A flexible conduit of 40 mm carries air lines along a manipulator's lower link and ends at the head. We need something to hold its end fitting there.

The head has an upright steel wall, 20 mm thick. Use its front face and its lower edge as datum. The fitting's seat should be centred 23 mm behind the front face and 60 mm below the edge. It must point backward and 25° upward, toward the top of the link. The fitting has a thread M50 x 1.5, 16 mm long, a hexagon of 60 mm, and a lock nut of the same width, 9 mm high.

A horizontal web leaves the wall's front 60 mm above its lower edge. Welding to the wall is fine. The only load is the conduit's own weight and its bending as the link swings. It is an indoor job, 40 a year.

Only the conduit's weight and bending act here, so the fitting's position and angle decide the shape. One strip of 5 mm S235 does it, laser cut and folded once.

The upper leg laps 40 mm onto the wall's front and is welded there. That leaves 20 mm below the web, too little for a torch held at 45° to the top seam, so the bracket is welded on before the web. Ten millimetres under the wall's edge the strip bends back by 25°, which turns the fitting up toward the link.

The hole is 50.5 mm, centred 55 mm down the lower leg. The nut's corners reach 35 mm, so they stay clear of the bend. At 80 mm wide, and ending 40 mm past the hole's centre, the strip keeps about 15 mm of steel at both sides and at the end.

With 5 mm of sheet and 9 mm of nut, the 16 mm thread reaches right through the nut.

The model, in CadQuery:

```python
"""Gland bracket. It is welded on the wall's front, and turns the conduit's gland toward the top of the lower link.

x points forward and z up; the wall's front face lies at x = 150, its lower edge at z = -210.
"""

import math
import cadquery as cq

LINK_GLAND = (50, 16, 60, 45, 34, 9)  # M50 x 1.5: thread, its length, flats, height, bore, the nut's height
GLAND_BRACKET_T, GLAND_BRACKET_W, GLAND_BRACKET_LAP, GLAND_KNEE, GLAND_DROP, GLAND_TILT = 5, 80, 40, -220, 55, 25
WALL_X = 130
WALL_T = 20
WALL_LOW = -210


def sin(a):
    return math.sin(math.radians(a))


def cos(a):
    return math.cos(math.radians(a))


def tan(a):
    return math.tan(math.radians(a))


x, leg = WALL_X + WALL_T, GLAND_DROP + GLAND_BRACKET_W / 2
t, r = GLAND_BRACKET_T, 6

GLAND_SEAT = cq.Plane(
    origin=(x - GLAND_DROP * sin(GLAND_TILT), 0, GLAND_KNEE - GLAND_DROP * cos(GLAND_TILT)),
    xDir=(0, 1, 0),
    normal=(-cos(GLAND_TILT), 0, sin(GLAND_TILT)),
)

top = WALL_LOW + GLAND_BRACKET_LAP
end = (x - leg * sin(GLAND_TILT), GLAND_KNEE - leg * cos(GLAND_TILT))
back_knee = (x, GLAND_KNEE)
front_knee = (x + t, GLAND_KNEE - t * tan(GLAND_TILT / 2))

part = (
    cq.Workplane("XZ")
    .polyline([
        (x, top),
        back_knee,
        end,
        (end[0] + t * cos(GLAND_TILT), end[1] - t * sin(GLAND_TILT)),
        front_knee,
        (x + t, top),
    ])
    .close()
    .extrude(GLAND_BRACKET_W / 2, both=True)
)

# the bend
part = part.edges("|Y").edges(cq.selectors.NearestToPointSelector((back_knee[0], 0, back_knee[1]))).fillet(r)
part = part.edges("|Y").edges(cq.selectors.NearestToPointSelector((front_knee[0], 0, front_knee[1]))).fillet(r + t)

# the gland's hole
hole = cq.Workplane(GLAND_SEAT).circle(LINK_GLAND[0] / 2 + 0.25).extrude(-2 * GLAND_BRACKET_T)

result = part.cut(hole)
```
